- Protects a wheel motor's 6 mm lead from the cut edge of a 12 mm steel plate. The lead dips into a notch in the plate each time the wheel drops.
- Datum: middle of the notch's closed end, on the plate's top; x towards its open end.
- Notch: 26 mm wide, 6 mm corner radii, running into a larger opening at x 23.
- The lead's centre is at x 6. In the notch it moves between y −2 and +6.5; when the wheel rises, it swings out towards −y, above the plate.
- A swinging arm passes at x 26.
- A sheet-metal foot next to the notch is cut back to x −6 and y ±19.
- Dust, and constant small movement. 200 a year.

The lead must meet something soft before it meets steel. A flat U of 3 mm rubber, bonded on the plate round the notch, does that, and it can be cut from sheet.

Its inner edge overhangs the steel by 1.5 mm, so a lead that swings against the side touches rubber first. The opening left is 23 mm wide. At the closed end the lip stands at x 1.5, which still leaves 1.5 mm to the hanging lead.

The band reaches 5.5 mm out over the plate for the bond, and so stays 0.5 mm off the sheet-metal foot. Both legs end at x 21, 2 mm before the larger opening and 5 mm from the arm, so the arm cannot catch them. The piece is symmetrical, and the same one turned over or round serves both wheels.

CAD program (CadQuery, mm):

```python
"""Lead guard. The brief's datum, the middle of the notch's closed end, lies here at x 89, y 2, z 0."""

import cadquery as cq

WIDTH = 428
LEAD_NOTCH_L, LEAD_NOTCH_W, LEAD_NOTCH_R, LEAD_NOTCH_Y = 52, 26, 6, 2  # about the axle's end; the lead sinks into it when the wheel drops
GUARD_T = 3
GUARD_SEAT = 5.5
GUARD_LIP = 1.5
GUARD_END = 110
ARM_X = 129
ARM_W = 28


def lead_notch(side, grow=0.0):
    return (
        cq.Workplane("XY")
        .center(side * (ARM_X - ARM_W / 2), LEAD_NOTCH_Y)
        .rect(LEAD_NOTCH_L + 2 * grow, LEAD_NOTCH_W + 2 * grow)
        .extrude(GUARD_T)
        .edges("|Z")
        .fillet(LEAD_NOTCH_R + grow)
    )


guard = (
    lead_notch(1, GUARD_SEAT)
    .cut(lead_notch(1, -GUARD_LIP))
    .intersect(cq.Workplane("XY").rect(2 * GUARD_END, WIDTH).extrude(GUARD_T))
)

result = guard
```
